Two plastic shells, filled with loose parts, are closed for good by two of these in each pole of a fuse holder.

- Clamped thickness: 12.0 mm.
- Holes: 2.6 mm at their narrowest.
- Recess at one end: 4.55 mm across, 3.1 mm deep. In one pole out of three this end is embedded in the moulding instead.
- Recess at the other end: 4.8 mm across, 2.4 mm deep.
- Neither end may stand out of its recess, since the next pole lies against it.
- The shells are brittle, glass-filled plastic. Closing must neither swell the shank against the holes nor crush the faces.
- Dry indoor use.
- Required: 600,000 a year.

A solid rivet would need a heavy blow and would swell in its holes. This one is semi-tubular: a 1.8 mm bore in the 2.5 mm shank leaves a 0.35 mm wall at the end, which rolls over with little force. The bore runs only 1 mm into the clamped length; the rest of the shank stays solid and keeps its clearance.

Soft C10C steel suits cold heading and rolls without cracking. It is zinc plated against rust.

The head is 4.2 mm across and 0.9 mm high, the rolled end 3.8 mm across and 0.5 mm high. Both stay well inside their recesses. Against the 2.6 mm holes they bear on about 8.5 and 6 mm² of plastic. The same rivet serves where the head is moulded in.

The model, in build123d:

```python
"""Rivet. Semi-tubular rivet, its end rolled over on the cover."""

from build123d import *

RIVET_D = 2.5
RIVET_BORE = 1.8
RIVET_ROLL_D = 3.8
RIVET_GRIP = 12
RIVET_HEAD_D = 4.2
RIVET_HEAD_H = 0.9
RIVET_HOLLOW = 1


def rect(us, vs, mode=Mode.ADD):
    """A rectangle between two pairs of coordinates."""
    (u0, u1), (v0, v1) = sorted(us), sorted(vs)
    Polygon((u0, v0), (u1, v0), (u1, v1), (u0, v1), align=None, mode=mode)


def rivet_profile(tube=0):
    """Head and hollow-ended shank, which stands out by tube before it is rolled over."""
    r, end, floor = RIVET_D / 2, -RIVET_GRIP - tube, RIVET_HOLLOW - RIVET_GRIP
    return [(0, floor + 0.3), (RIVET_BORE / 2, floor), (RIVET_BORE / 2, end), (r, end), (r, 0), (RIVET_HEAD_D / 2, 0),
            (RIVET_HEAD_D / 2, RIVET_HEAD_H - 0.3), (RIVET_HEAD_D / 2 - 0.3, RIVET_HEAD_H), (0, RIVET_HEAD_H)]


roll = (RIVET_ROLL_D - RIVET_BORE) / 4
with BuildPart() as rivet:
    with BuildSketch(Plane.XZ):
        with Locations((RIVET_BORE / 2 + roll, -RIVET_GRIP)):
            Circle(roll)
        rect((0, RIVET_ROLL_D), (-RIVET_GRIP, 0), Mode.SUBTRACT)
        Polygon(*rivet_profile(), align=None)
    revolve()

result = rivet.part
```
